The safety scanner of a driverless truck must stand above and partly ahead of the tray that carries its controls. Design its support. Datum: the tray's top face is z 0; x runs forward from the line of the mounting threads.

- The tray offers two M4 threads at x 0, y ±48. It ends at x 16.
- The scanner weighs 0.8 kg and is 80 mm square, centred at x 36. Its flat base must lie at z 52.
- It has four M4 threads, 9 mm deep, at x 27 and 53, y ±28, reached from below.
- Two cable ties with 5 mm stems are needed under the scanner at x 67, y ±47.
- The scan plane must stay level while driving and braking.
- Indoor use, 200 a year.

The scanner's middle lies 20 mm beyond the tray's end, so a plain block or four pillars would have nothing to stand on. A Z-shaped sheet does: a foot on the tray, an upright web at the tray's front edge, and a top plate that reaches forward under the scanner.

Stiffness matters more than strength. The scanner's weight acts about 22 mm ahead of the web and bends it with 0.17 N m. In a web 5 mm thick and 110 mm wide that tilts the beam by less than 0.05 mrad, or about 0.2 mm at 5 m.

The width also lets the two foot screws stand 96 mm apart, which steadies the scanner sideways. The open space under the top plate gives access to the scanner's four screws and room for the cable ties.

The blank is laser-cut from S235 and bent twice. The holes are drilled in a jig after bending, so bend tolerance does not shift the scanner lengthwise or sideways. Its height and tilt still follow the bends: half a degree between foot and top plate moves the beam by 44 mm at 5 m, far more than the weight does. The scanner is therefore levelled when it is fitted, on shims round its screws: 0.2 mm at all four, which keeps the base clear of the plate's front edge, and more at the front or rear pair. These pairs are 26 mm apart, so half a degree takes 0.23 mm more there. The shims lift the scanner's middle by up to 0.4 mm, about what two bends in 5 mm sheet vary by anyway. Tumbling and zinc finish it.

The model, in CadQuery:

```python
"""Lidar bracket. The brief's x 0 and z 0 lie at x 144 and z 256 here."""

import cadquery as cq

LIDAR_X = 180
LIDAR_TOP = 403
LIDAR_H = 95
DECK_Z = 205
DECK_T = 12
DECK_TOP = DECK_Z + DECK_T
TRAY_T = 4
STANDOFF = 35
MAST_T, MAST_X, MAST_HALF, MAST_TOP, MAST_SCREW, LIDAR_PITCH = 5, (136, 155, 220), 55, LIDAR_TOP - LIDAR_H, (144, 48), (26, 56)
TIE_STEM = (5, 6)
MAST_TIE = (211, 47)
TRAY_Z = DECK_TOP + STANDOFF
TRAY_TOP = TRAY_Z + TRAY_T
CLEAR = {3: 3.4, 4: 4.5, 5: 5.5, 6: 6.6, 8: 9}
SIDES = (-1, 1)

MAST_SCREWS = [(MAST_SCREW[0], s * MAST_SCREW[1]) for s in SIDES]


def make_lidar_bracket():
    foot, web, nose = MAST_X
    t = MAST_T
    # bent sheet: inside radius t, outside radius 2 t
    bracket = (
        cq.Workplane("XZ")
        .moveTo(foot, TRAY_TOP)
        .lineTo(web - t, TRAY_TOP)
        .tangentArcPoint((web + t, TRAY_TOP + 2 * t), relative=False)
        .lineTo(web + t, MAST_TOP - 2 * t)
        .tangentArcPoint((web + 2 * t, MAST_TOP - t), relative=False)
        .lineTo(nose, MAST_TOP - t)
        .lineTo(nose, MAST_TOP)
        .lineTo(web + 2 * t, MAST_TOP)
        .tangentArcPoint((web, MAST_TOP - 2 * t), relative=False)
        .lineTo(web, TRAY_TOP + 2 * t)
        .tangentArcPoint((web - t, TRAY_TOP + t), relative=False)
        .lineTo(foot, TRAY_TOP + t)
        .close()
        .extrude(MAST_HALF, both=True)
    )
    return (
        bracket
        .copyWorkplane(cq.Workplane("XY", origin=(0, 0, TRAY_TOP + t)))
        .pushPoints(MAST_SCREWS)
        .hole(CLEAR[4], t)
        .copyWorkplane(cq.Workplane("XY", origin=(LIDAR_X + 4, 0, MAST_TOP)))
        .rarray(*LIDAR_PITCH, 2, 2)
        .hole(CLEAR[4], t)
        .copyWorkplane(cq.Workplane("XY", origin=(0, 0, MAST_TOP)))
        .pushPoints([(MAST_TIE[0], s * MAST_TIE[1]) for s in SIDES])
        .hole(TIE_STEM[0], t)
    )


result = make_lidar_bracket()
```
